- Job: one half of a telescopic bar that spaces the two legs of a wearable seat, behind the wearer's hips.
- Datum: the centre of the hip joint at its outer end, with distances measured along the bar.
- Hip joint: a spherical seat of 15.2 mm that closes to 4 mm past the centre. The leg swings fore and aft, splays 21° outward and twists 30°.
- Other half: a sleeve with a blind bore, 18.3 mm across at its floor. At the widest setting its mouth is at 70.5 and its floor at 135.5. It slides 30 mm toward the datum and should stop soon after.
- Latch: a sprung button at 96.5, with a body of 9.6 mm, faces rearward. When out, its inner end lies 0.9 mm behind the bar's axis, and it must sink 7.1 mm.
- Load: locating only; no seat load.
- Rain and mud. 20,000 a year.

The rod locates and carries no sitter, so stiffness and low mass matter more than strength. I mould it in PA6-GF30, with ball and bar in one piece.

The bar is 18 mm across, for 0.3 mm of play at the sleeve's floor. It ends at 104.5, which leaves 34 mm of overlap at the widest setting and lets the sleeve's floor stop on its tip 1 mm past the narrowest.

The ball is 15 mm, on a neck of 7 mm that leaves room for the splay. An 8 mm core hollows the ball, and a 3 mm hole runs on through the neck, so the ball has no thick lump to sink.

Four pockets cored from behind leave a front wall and cross webs of about 2.6 mm. The button has a round pocket of its own. Its floor lies 6.3 mm in front of the axis, just beyond the button's full travel, and the corner round it is bevelled, which leaves more wall in front.

CAD program (build123d, mm):

```python
"""Cross rod.

x runs along it to the wearer's left, y rearward, z up. The origin is the middle between the legs at the widest setting;
the brief's datum, the hip joint's centre, lies at x = -75.5.
"""

from math import radians, tan
from build123d import *

LEG_SPACING = 200
WIDTH_STEPS, WIDTH_PITCH = 3, 15
DRAFT = 0.5
PLAY = 0.3  # on the diameter of running fits
LEAD_IN = 0.5
HIP_X = 24.5
HIP_BALL = 15
HIP_NECK, HIP_CORE = (7, 8.5), (8, 3)  # the neck's diameter and its reach from the ball's centre; the hollow of ball and neck
OVERRUN = 1  # the sleeve slides so far past its narrowest setting, so that the button finds its seat there
ROD_D = 18
ROD_TIP, ROD_WALL, ROD_POCKETS = 29, 2.6, 4
NOSE_L = 13
CATCH_X = 21
CATCH_TRAVEL = 7.1
CATCH_BODY = (9.6, 0.9, 7.9)


def slope(angle):
    return tan(radians(angle))


UP = (Align.CENTER, Align.CENTER, Align.MIN)
WIDTH_TRAVEL = (WIDTH_STEPS - 1) * WIDTH_PITCH
CATCH_SEAT = CATCH_BODY[1] - CATCH_TRAVEL - 0.1
CROSS_END = LEG_SPACING / 2 - HIP_X  # the balls' centres
SLEEVE_FLOOR = ROD_TIP + WIDTH_TRAVEL + OVERRUN


def taper_pin(d, length, draft=DRAFT, mode=Mode.ADD):
    """A boss or cored hole along z, d across at z = 0, that narrows by its draft."""
    return Cone(d / 2, d / 2 - length * slope(draft), length, align=UP, mode=mode)


def outline(plane, *corners):
    """A polygon on a plane."""
    with BuildSketch(plane) as sketch:
        with BuildLine():
            Polyline(*corners, close=True)
        make_face()
    return sketch.sketch


def from_rear(y, z=0, x=0):
    """The plane at y, looking forward; its own y is up."""
    return Plane((x, y, z), x_dir=(1, 0, 0), z_dir=(0, -1, 0))


def from_front(y, z=0, x=0):
    """The plane at y, looking rearward; its own y is up."""
    return Plane((x, y, z), x_dir=(-1, 0, 0), z_dir=(0, 1, 0))


def ball_core(way):
    """The hollow of the ball toward that side, and of its neck."""
    wide, narrow = (d / 2 for d in HIP_CORE)
    side = [(HIP_BALL / 2, 0), (HIP_BALL / 2, wide + 0.1), (0, wide), (narrow - wide - 1, narrow + 0.1), (SLEEVE_FLOOR - CROSS_END, narrow), (SLEEVE_FLOOR - CROSS_END, 0)]
    with BuildPart() as core:
        revolve(outline(Plane.XY, *[(way * (CROSS_END + x), y) for x, y in side]), Axis.X)
    return core.part


def cross_bar(way, *side):
    """A round bar along x with that side, (x, radius), which necks down toward one end and carries the hip's ball there."""
    r, (neck, reach) = HIP_BALL / 2, HIP_NECK
    side = [*side, (CROSS_END - reach, neck / 2), (CROSS_END, neck / 2)]
    with BuildPart() as bar:
        with BuildSketch() as profile:
            add(outline(Plane.XY, *[(way * x, y) for x, y in [(side[0][0], 0), *side, (CROSS_END, 0)][::-way]]))
            with Locations((way * CROSS_END, 0)):
                Circle(r)
            split(bisect_by=Plane.ZX)
            fillet([v for v in profile.vertices() if abs(v.Y - neck / 2) < 1e-6], 2 * LEAD_IN)
        revolve(axis=Axis.X)
        add(ball_core(way), mode=Mode.SUBTRACT)
    return bar.part


r = ROD_D / 2
first, last = LEAD_IN - SLEEVE_FLOOR - ROD_WALL, CATCH_X - CATCH_BODY[0] / 2
pitch = (last - first) / ROD_POCKETS
with BuildPart() as rod:
    add(cross_bar(-1, (-ROD_TIP, r - 2 * LEAD_IN), (2 * LEAD_IN - ROD_TIP, r), (CROSS_END - NOSE_L, r)))
    with BuildPart(mode=Mode.SUBTRACT):  # cored from behind
        with BuildSketch(from_rear(r)):
            with Locations([(first + k * pitch, 0) for k in range(ROD_POCKETS)]):
                RectangleRounded(pitch - ROD_WALL, ROD_D - 2 * ROD_WALL - 1, 1, align=(Align.MIN, Align.CENTER))
        extrude(amount=ROD_D, taper=DRAFT)
        with BuildSketch(Plane.YZ):
            with Locations((r, 0)):
                SlotCenterToCenter(ROD_D, ROD_D - 2 * ROD_WALL)
        extrude(amount=CROSS_END, both=True, mode=Mode.INTERSECT)
    with BuildPart(mode=Mode.SUBTRACT) as pocket:  # for the button
        with Locations(from_front(CATCH_SEAT, x=CATCH_X)):
            taper_pin(CATCH_BODY[0] + PLAY / 2, ROD_D, -DRAFT)
        chamfer(pocket.edges().group_by(Axis.Y)[0], 2 * LEAD_IN)

result = rod.part
```
